A parcel conveyor's side wall is a 2.5 mm steel sheet that stands 610 mm above the bed, and this part stiffens it between its ends. Measured up from the bed's top, the wall's outward top flange has its underside at 607.5, with an inside bend of 2.5, and ends 36 out from the wall in a lip that hangs 22 deep; from 5 below bed level downward, a 6 thick side plate lies against the wall. A 25 kg parcel riding on another may lean on the wall with 245 N at a height of 455, and at one of the five places a lamp post with a 2.5 thick web stands on the flange right above and carries 5 kg; 1,500 are needed a year.

Thin sheet needs depth to stay straight, so this is a flat bar set on edge against the wall. It is laser-cut from 5 mm S235, stitch-welded to the wall and powder-coated with it. At 32 wide it has 5 × 32³ / 12 = 13,700 mm⁴, where 100 mm of the sheet has only 130.

- **Width:** 32 fits behind the lip with 4 to spare.
- **Length:** it runs from bed level to the flange's underside. There it props the flange, and at one place the web of the lamp post. Its lower end stays 5 above the side plate, so the two never meet.
- **Foot:** the lowest 50 tapers to 8 wide, so that the stiffness fades into the sheet and does not end at a hard point.
- **Top corner:** a 5 mm snipe clears the inside bend of the flange.

The part in build123d (millimetres):

```python
"""Drive wall rib."""

from build123d import *

BED_X = 470
WALL_T = 2.5
WALL_H = 610
WALL_X = BED_X + WALL_T
BAR_T = 5
RIB_W = 32
RIB_TOE = (8, 50)
RIB_SNIPE = 5


def outline(*points, r=0):
    """A polygon that faces +Z, with corners of radius r."""
    area = sum(a[0] * b[1] - b[0] * a[1] for a, b in zip(points, (*points[1:], points[0])))
    with BuildSketch() as shape:
        Polygon(*(points if area > 0 else points[::-1]), align=None)
        if r:
            fillet(shape.vertices(), r)
    return shape.sketch


def across(y):
    """The upright plane across the belt at y; its sketches are in x and z, and it faces -Y."""
    return Plane.XZ.offset(-y)


low = 0
height = WALL_H

top, out, (toe, taper) = height - WALL_T, WALL_X + RIB_W, RIB_TOE
shape = outline((WALL_X, low), (WALL_X + toe, low), (out, low + taper), (out, top), (WALL_X + RIB_SNIPE, top), (WALL_X, top - RIB_SNIPE))
with BuildPart() as bar:
    extrude(across(0) * shape, BAR_T / 2, both=True)

result = bar.part
```
